Needed: 160,000 brackets a year, eight to a mill, to prop the overhanging gallery. Each stands upright and radial at the middle of a plinth face.

Heights are from the lawn, distances from the tower's axis. The plinth's outer face is 76 mm out at the lawn and leans inward 10 degrees. It is 2 mm thick and has an upright slot of 11.1 x 1.8 mm, centred 24 mm up, with free space behind. The gallery's underside is 44 mm up and its edge 101.5 mm out; it has no slot for this bracket. A railing is pressed into the gallery 97 mm out, with up to 10 N of thumb force at a tab.

The bracket goes in by hand, without glue, and comes in the kit's flat 2 mm sheets. It should look light, and not show past the gallery's edge.

A flat triangle does this job: its back lies on the leaning plinth, its top bar lies under the gallery, and its sloping bar takes the railing's press down to the lawn. It is die-cut from the kit's 2 mm foam board in one stroke, opening included.

The bars are 3.5 mm wide, and the opening's corners are rounded to 0.6 mm. The top bar reaches 101 mm out, past the railing at 97 mm and 0.5 mm short of the gallery's edge.

Since the gallery offers no slot, the plinth alone must hold the bracket. Its tab is 11.5 mm wide for the 11.1 mm slot, stands square to the leaning wall, and ends in a rounded head 12.3 mm wide that catches behind it.

The toe on the lawn is only 1.5 mm wide. The tab shares its load, but the 10 N press should be tried there first.

CAD program (OpenSCAD, mm):

```openscad
// Face strut. It plugs into the plinth, and the deck rests on it.

$fn = 96;

T = 2;
TAB = 11.5;
TIP_R = 0.6;  // rounds the opening's corners
BARB = 0.4;  // a locking tab's head stands out so far on each side
BARB_R = 1.25;

// The plinth is an eight-sided wall; PLINTH_HALF is half its width across flats at its foot.
PLINTH_HEIGHT = 44;
PLINTH_HALF = 76;
PLINTH_LEAN = 10;
DECK_HALF = 101.5;
STRUT_BAR = 3.5;
STRUT_HEEL = 1.5;
STRUT_SET_IN = 0.5;
STRUT_TAB_Z = 24;

tip = DECK_HALF - STRUT_SET_IN;

function plinth_outside(h) = PLINTH_HALF - h * tan(PLINTH_LEAN);

// A tab that runs on through its slot and catches behind it with a wider head; unturned, it points up.
module lock_tab(at, width, through = T, turn = 0) {
    reach = through + BARB_R - BARB;
    translate(at) rotate(turn) {
        square([width, 2 * reach], center = true);
        hull()
            for (side = [-1, 1])
                translate([side * (width / 2 + BARB - BARB_R), reach])
                    circle(r = BARB_R);
    }
}

// The outline of a bracket; its back lies on the plinth.
module strut_rim(tip) {
    top = PLINTH_HEIGHT;
    polygon([
        [plinth_outside(0), 0],
        [plinth_outside(0) + STRUT_HEEL, 0],
        [tip, top - STRUT_BAR],
        [tip, top],
        [plinth_outside(top), top]
    ]);
}

module window() {
    offset(r = TIP_R) offset(delta = -TIP_R)
        offset(delta = -STRUT_BAR)
            strut_rim(tip);
}

module strut() {
    rotate([90, 0, 0])
        linear_extrude(height = T, center = true)
            difference() {
                union() {
                    strut_rim(tip);
                    lock_tab([plinth_outside(STRUT_TAB_Z), STRUT_TAB_Z], TAB, turn = 90 + PLINTH_LEAN);
                }
                window();
            }
}

strut();
```
